- A steering servo hangs under the front of a small walking robot, and a radio board lies above it. This part crosses the robot's upright centre plate and holds both level.
- Datum: the centre plate's mid-plane, at the top face of the servo's board.
- Centre plate: 0.8 mm bronze, with a slot 0.9 mm wide, open at the top, from 0.9 to 1.8 mm up.
- Servo board: 0.7 mm thick, with 1.2 mm holes 7.0 mm to each side, directly below this part.
- Radio: 12 mm wide; its underside is 1.8 mm up.
- Load: the servo pushes sideways with up to 1.2 N, at a point 7.0 mm below the datum.
- Quantity: two a year. Other 0.8 mm bronze sheet parts are being cut for the same robot.

A flat strip on edge fits the 1.8 mm between servo and radio. I cut it by laser from the same 0.8 mm phosphor bronze as the other plates, so it adds no order of its own, and it solders to the centre plate.

The strip is 14.8 mm long and 1.8 mm high. A slit 0.9 mm wide and 0.9 mm high in its lower edge drops into the slot of the centre plate, so the two cross flush at top and bottom. A peg 0.8 mm wide at each end reaches 0.7 mm down, through the servo board. Its 0.8 mm square section measures 1.13 mm over the corners and enters the 1.2 mm hole, so the pegs place the servo before any glue sets.

The weakest section is the 0.9 mm left above the slit. The servo's push gives 1.2 N x 7.0 mm / 2 = 4.2 N mm on each side, or 39 MPa there.

The model, in CadQuery:

```python
"""Bearer, drawn flat: x runs across the robot and y up, both from the datum; z, here UP, runs through the sheet."""

import cadquery as cq

SHEET = 0.8  # thickness of the bronze, here and in the centre plate
CUT_PLAY = 0.1  # on the width of a slit that takes a sheet
SERVO_BOARD = (16.4, 12, 0.7)
SERVO_HOLES = (14, 9.6)
BEARER_L = SERVO_HOLES[0] + SHEET
BEAM_H = 1.8

thickness = SHEET

beam = cq.Workplane("XY").rect(BEARER_L, BEAM_H, centered=(True, False)).extrude(thickness)
slit = cq.Workplane("XY").rect(SHEET + CUT_PLAY, BEAM_H).extrude(thickness)
pegs = (
    cq.Workplane("XY")
    .rarray(SERVO_HOLES[0], 1, 2, 1)
    .rect(SHEET, 2 * SERVO_BOARD[2])
    .extrude(thickness)
)

plate = beam.cut(slit).union(pegs)

result = plate
```
